Two posts form the mast inside a guide robot and carry its computer, screen and cameras. The customer will keep moving equipment, so new brackets must fit without rework. Heights are in mm from the post's foot.

- The post stands on a base plate and ends under a cap plate at 1,020. Each holds it with two M5 screws, 10 ahead of and 10 behind its middle.
- Brackets with M5 screws: front face at 188, 241, 447, 504 and 634; rear face at 188, 494 and 839; outer face at 884 and 989 (10 ahead of the middle) and at 709 and 794 (10 behind).
- Camera head and screen must return to the same height after service, on 4 mm dowels at 936 and 751 that stand out of the outer face.
- Load: 250 N down on the cap, 82 behind the mast, shared by two posts.
- 40 a year.

Twelve bracket screws at heights that will change speak for a slotted profile: a nut goes anywhere in the slot, and none of those twelve needs a hole. Standard 20 x 40 mm aluminium profile has two slots, 20 mm apart, on its wide side, just where the outer brackets want their screws.

The wide side runs fore and aft. The 250 N, 82 mm behind the mast, bends the pair with 20.5 Nm in that direction, about 10 Nm a post, so the profile's 40 mm depth stands against it.

The work left is small. The bar is sawn to 1,020 mm, and its two screw ports are tapped M5, 14 mm deep, at both ends. In the same jig two 4 mm holes are reamed across the profile for the dowels. A screw in a slot can slip in height; a dowel can't.

The part in build123d (millimetres):

```python
"""Upright."""

from build123d import *

PLATE_Z = 100
PLATE_T = 6
PLATE_TOP = PLATE_Z + PLATE_T
MAST_W = 20
MAST_DEEP = 40
MAST_LONG = 1020
DOWEL_D = 4
HEAD_DOWEL_Z = 1042
SCREEN_DOWEL_Z = 857


def through(plane, face, deep=20.0):
    """A cutter square to a plane, to both sides of it."""
    return Solid.extrude(plane.offset(-deep) * face, plane.z_dir * 2 * deep)


UP = (0, 0, 1)
DOWN = (0, 0, -1)
BACK = (0, 1, 0)
RIGHT = (1, 0, 0)
SIDES = (1, -1)


def at(x, y, z, way=UP):
    """A place whose z axis points the given way."""
    return Location(Plane((x, y, z), z_dir=way, x_dir=BACK if way[0] else RIGHT))


def sized(spots, d):
    return [(x, y, d) for x, y in spots]


def discs(holes):
    """Faces for holes given as (x, y, diameter)."""
    return [Pos(x, y) * Face(Wire.make_circle(d / 2)) for x, y, d in holes]


def pierce(plane, holes, deep=4.0):
    return [through(plane, disc, deep) for disc in discs(holes)]


MAST_THREAD, MAST_CORE, SLOT_LIP = 14, 4.2, 1.8


def mast_outline():
    """20 x 40 profile with six slots 6, anticlockwise."""
    slot = [(-3.1, 0), (-3.1, SLOT_LIP), (-5.5, SLOT_LIP), (-5.5, 3.4), (-2.8, 6.1), (2.8, 6.1), (5.5, 3.4), (5.5, SLOT_LIP), (3.1, SLOT_LIP), (3.1, 0)]
    points = []
    for turn, (half, out) in enumerate([(MAST_W / 2, MAST_DEEP / 2), (MAST_DEEP / 2, MAST_W / 2)] * 2):
        side = [(-half + 1, 0), *[(centre + u, v) for centre in ((0,) if half < out else (-10, 10)) for u, v in slot], (half - 1, 0)]
        points += [tuple(Vector(u, v - out).rotate(Axis.Z, 90 * turn))[:2] for u, v in side]
    return points


MAST_VOID = [(-8, -2.6), (-5.4, -2.6), (-2.4, -5.6), (2.4, -5.6), (5.4, -2.6), (8, -2.6), (8, 2.6), (5.4, 2.6), (2.4, 5.6), (-2.4, 5.6), (-5.4, 2.6), (-8, 2.6)]

cores = [(0, sy * MAST_DEEP / 4) for sy in SIDES]
with BuildPart() as upright:
    with BuildSketch():
        Polygon(*mast_outline(), align=None)
        Polygon(*MAST_VOID, align=None, mode=Mode.SUBTRACT)
        add(discs(sized(cores, MAST_CORE)), mode=Mode.SUBTRACT)
    extrude(amount=MAST_LONG)
    with Locations(*[at(x, y, z, way) for x, y in cores for z, way in ((0, DOWN), (MAST_LONG, UP))]):
        Hole(5 / 2, MAST_THREAD)
    add(pierce(Plane.YZ, [(0, z - PLATE_TOP, DOWEL_D) for z in (HEAD_DOWEL_Z, SCREEN_DOWEL_Z)], MAST_W), mode=Mode.SUBTRACT)

result = upright.part
```
